A gripper's two fingers each end in a 120° vee, milled in aluminium, which closes on round bars of 12 to 22 mm. Bare metal lets an oily bar slip, so each flank of the vees needs a lining.

A flank is 9 mm wide, measured from the vee's bottom edge, and 12 mm long along the bar. The jaws press with 65 N each, which puts 37.5 N on every flank. The bars hang lengthwise, weigh up to 6 kg and carry cutting oil and coolant. Above each vee the finger has a square ledge, on which a bar with a collar or groove hangs without friction; plain bars are held by the linings alone. Linings will wear, and teachers must be able to replace them. Each arm has four flanks, so we need 800 a year.

Oil and grip point to nitrile rubber, cut by laser from 1 mm sheet and glued on. At a dry friction of 0.7 the four pads hold 4 × 37.5 × 0.7 = 105 N; oily bars need a test. That is 1.8 times the weight of a 6 kg bar, a little under the usual two, so dry plain bars are better kept to 5 kg. Oil can bring the friction down to 0.3 or less: the pads then hold at most 4 × 37.5 × 0.3 = 45 N, and a 5 kg bar, which weighs 49 N, slips out. Until a test has set a limit for oily plain bars, they and the pads must first be wiped with a degreaser that nitrile withstands, as a dry cloth leaves a film of oil; heavier bars need a collar or groove that hangs on the ledges.

The pad is a plain rectangle, 7.8 × 12 mm, and fits any of the flanks either way round. It starts 0.6 mm from the vee's bottom: two pads 1 mm thick at 120° would touch if they began closer than 0.58 mm. At the outer edge 0.6 mm of metal is left, so the rubber does not overhang and peel. Bars of 12 to 22 mm touch it between 4 and 7 mm from the bottom, well inside its width.

CAD program (CadQuery, mm):

```python
"""Finger pad. The origin is the middle of its glued face, 4.5 mm from the vee's bottom edge; x runs across the flank and y along the bar."""

import cadquery as cq

FINGER_NIB = (7, 12)
FINGER_PAD = (7.8, FINGER_NIB[1], 1)

result = cq.Workplane("XY").box(*FINGER_PAD, centered=(True, True, False))
```
